A robot's turning base needs an end stop that works from both directions. A loose piece lies in a ring-shaped channel at the rear; a pin on the turning part strikes it and drives it into a urethane buffer.

Heights are from the channel floor, radii from the turning axis.
- Channel: radius 71 to 89 mm.
- Pin: 12 mm diameter at radius 80, its lower end at height 25.
- Underside of the turning part: height 34.
- Buffers: 16 wide and 24 high, one on each side, their faces 22 mm either side of the rear centre line.
- First contact: about 172° from the front, both ways.
- Load: a short blow of about 12 kN from the pin, in either direction.
- The piece must slide freely and must not tip over.
- The channel lies outside the joint's seal, so some dust, water and oil can get in; 400 a year.

The piece must pass under the pin everywhere except at one raised nose. The body is therefore 23 mm high, 2 mm below the pin, and the nose rises to 33. That leaves 1 mm under the turning part, which stops the piece from tipping.

The nose is 10 mm wide: (5 + 6)/80 gives contact 7.9° before the rear, or 172.1°. The blow acts about 6 mm above the nose's root. On a section 10 by 12 mm, 12,000 × 6/200 = 360 MPa. Mild steel would yield, so I use 450 HB wear plate. A 2 mm radius eases each root corner.

The body is 44 mm long to fill the space between the buffers. It can stay straight: at 12 mm thick, its outer corners reach radius 87 in a channel that goes to 89. The whole shape is one flat profile, laser-cut, tumbled and blackened, and it stands on edge. Blackening alone does not keep rust off where water gets in, and a rusted piece would not slide freely, so its lower edge and both sides get a water-resistant grease before it goes in. Its two ends stay dry, because the buffers are glued to them.

The part in CadQuery (millimetres):

```python
"""Stop slider, drawn lying flat: Y is the height from the channel floor, Z the thickness.

In use it stands on its edge; the underside of the turning part, just over its nose, keeps it from tipping.
Its lower edge and both sides are greased against rust before it goes in; its ends stay dry for the buffers' glue.
"""

import cadquery as cq

SLIDER_LONG, SLIDER_THICK, NOSE_WIDE, NOSE_HIGH = 44, 12, 10, 33
J1_BUFFER_HIGH = 24

# (u, v, radius) of each rounded corner
half = [(SLIDER_LONG / 2, 0, 4), (SLIDER_LONG / 2, J1_BUFFER_HIGH - 1, 1), (NOSE_WIDE / 2, J1_BUFFER_HIGH - 1, 2), (NOSE_WIDE / 2, NOSE_HIGH, 1)]

p = (
    cq.Workplane("XY")
    .polyline([(u, v) for u, v, r in half] + [(-u, v) for u, v, r in half[::-1]])
    .close()
    .extrude(SLIDER_THICK)
)
for u, v, r in half:
    p = (
        p.edges("|Z")
        .filter(lambda e: abs(abs(e.Center().x) - u) < 0.01 and abs(e.Center().y - v) < 0.01)
        .fillet(r)
    )

result = p
```
